- Threaded seat for the M5 x 10 screws that hold a circulator's outer panels, its top cover and the wiring plate in its electrical box.
- Under a panel: the skin is 1.2 thick and its edges are folded back 12 from the outer surface, the top cover's 14. The seat stands on a tab or rail whose face lies 14 behind that surface, and the skin rests on it.
- Under the wiring plate: the plate is 2 thick, and screw points stand up to 6.5 out of its back, toward the box's rear wall on which the seat stands.
- What it stands on is stainless sheet or tube.
- Load: the wired plate weighs about 12 kg and hangs on four seats; panels weigh less.
- Technicians undo the panels for service again and again. The screws of the panels and the top cover are stainless.
- Indoors, near wet benches.
- Yearly need: 7200.

The length follows from the panel: 14 mm to the tab less 1.2 mm of skin leaves 12.8 mm. A panel's folded edges then end 2 mm short of the tab, and the top cover's just reach the frame, so the skin bears on the boss. Behind the wiring plate the same 12.8 mm clears the 6.5 mm screw points, so one boss serves everywhere.

An M5 x 10 screw reaches 8.8 mm into the thread under a panel and 8 mm under the plate. Both are over one and a half diameters, which suits screws that are undone often.

Load doesn't set the diameter: 12 kg on four bosses is 29 N each. I chose 14 mm because it leaves 4.5 mm of metal between the thread and the weld round the outside.

The boss is drilled, tapped right through and parted from 304 bar, a short lathe cycle that suits 7200 a year. 304 matches the sheet it is welded to. But stainless screws can gall and seize in a 304 thread, and a welded boss can't be swapped, so the panel screws need anti-seize paste at first fitting and whenever the old paste has worn off.

The part in CadQuery (millimetres):

```python
"""Panel boss. Tapped M5 through."""

import cadquery as cq

CAP_H = 14
SKIN_T = 1.2
BOSS_D, BOSS_L = 14, CAP_H - SKIN_T

bore = 5

result = cq.Workplane("XY").circle(BOSS_D / 2).circle(bore / 2).extrude(BOSS_L)
```
